A walking toy of up to 150 g steps on two zinc cranks, which this shaft must turn exactly half a turn apart. It runs in 3.6 mm holes in two 0.6 mm plates, whose inner faces lie 9.5 mm to each side of the toy's middle; a 50-tooth gear of module 0.5 and shift −0.3, lying 2.7 to 3.5 mm right of the middle on an axis 15 mm away, drives it five times faster with up to 14 N mm. Each crank is 2.5 mm thick, starts 10.3 mm from the middle and has a 0.55 mm recess in its outer face for a fastening, while a spring case, from 0.5 mm right of the middle to the left plate, leaves only 2.0 mm round the shaft's axis; the toy should last 1,000 windings, and 100,000 are made a year.

Five times faster than 50 teeth means a 10-tooth pinion, and I cut it on the shaft, so nothing can slip. Its shift of +0.3 matches the gear's −0.3.

The spring case sets the shaft's size: 3.5 mm leaves 0.25 mm beside it. Torque is no issue, since 14 N mm on the 2.8 mm ends is about 3 MPa. Wear is, because the plates are only 0.6 mm thick, so teeth and journals are case hardened.

The blank is headed from soft C10C steel. Each end steps down to a 2.8 mm seat with one flat, 0.9 mm from the axis. The two flats face opposite ways, so the cranks can only go on half a turn apart. They seat against square shoulders, 0.2 mm outside the plates, which also set the end play. The ends stay soft and are riveted over into the cranks' recesses.

CAD program (CadQuery, mm):

```python
"""Crankshaft."""

import math
import cadquery as cq

MODULE, SHIFT, BACKLASH = 0.5, 0.3, 0.05
PINION_TEETH = 10
END_PLAY = 0.2
SECOND_X = (-5.2, -1.9)


def reach(start, distance, angle):
    return start[0] + distance * math.cos(math.radians(angle)), start[1] + distance * math.sin(math.radians(angle))


SIDE_X = 9.5
SIDE_T = 0.6
CRANK_T = 2.5
CRANKSHAFT_D = 3.5
CRANK_SEAT = (2.8, 0.9)
CRANK_RECESS, CRANK_HEAD = (0.35, 0.55), (0.25, 0.4)  # wider than the seat all round, and high
CRANK_X = SIDE_X + SIDE_T + END_PLAY


def flank(module, teeth, shift, steps=2):
    """Radius and half angle of an involute tooth, from root to tip."""
    pitch, pressure = module * teeth / 2, math.radians(20)
    base, root, tip = pitch * math.cos(pressure), pitch + module * (shift - 1.25), pitch + module * (shift + 1)
    half = (module * (math.pi / 2 + 2 * shift * math.tan(pressure)) - BACKLASH) / (2 * pitch) + math.tan(pressure) - pressure
    points = []
    for k in range(steps + 1):
        r = base + (tip - base) * k / steps
        a = math.acos(min(1, base / r))
        points.append((r, math.degrees(half - math.tan(a) + a)))
    return [(root, points[0][1])] + points


def gear(workplane, module, teeth, shift):
    points, step = flank(module, teeth, shift), 360 / teeth
    root, tip = points[0][0], points[-1][0]
    outline = workplane.moveTo(*reach((0, 0), root, -points[0][1]))
    for k in range(teeth):
        up, down = ([reach((0, 0), r, k * step + way * a) for r, a in points] for way in (-1, 1))
        outline = (
            outline.lineTo(*up[1])
            .threePointArc(up[2], up[3])
            .threePointArc(reach((0, 0), tip, k * step), down[3])
            .threePointArc(down[2], down[1])
            .lineTo(*down[0])
            .threePointArc(reach((0, 0), root, (k + 0.5) * step), reach((0, 0), root, (k + 1) * step - points[0][1]))
        )
    return outline.close()


CRANK_END = CRANK_X + CRANK_T - CRANK_RECESS[1]


def crank_seat(workplane, grow=0):
    """Round, with one flat, which faces the crank's pin."""
    radius, flat = CRANK_SEAT[0] / 2 + grow, CRANK_SEAT[1] + grow
    half = math.sqrt(radius**2 - flat**2)
    return workplane.moveTo(flat, half).threePointArc((-radius, 0), (flat, -half)).close()


shaft = cq.Workplane("XY").circle(CRANKSHAFT_D / 2).extrude(CRANK_X, both=True)
pinion = gear(cq.Workplane("XY", origin=(0, 0, SECOND_X[0])), MODULE, PINION_TEETH, SHIFT).extrude(SECOND_X[1] - SECOND_X[0])
shaft = shaft.union(pinion)

for side in (1, -1):
    end = cq.Workplane(cq.Plane(origin=(0, 0, side * CRANK_X), xDir=(side, 0, 0), normal=(0, 0, side)))
    seat = crank_seat(end).extrude(CRANK_END - CRANK_X)
    head = crank_seat(end.workplane(offset=CRANK_END - CRANK_X), CRANK_HEAD[0]).extrude(CRANK_HEAD[1])
    shaft = shaft.union(seat).union(head)

result = shaft
```
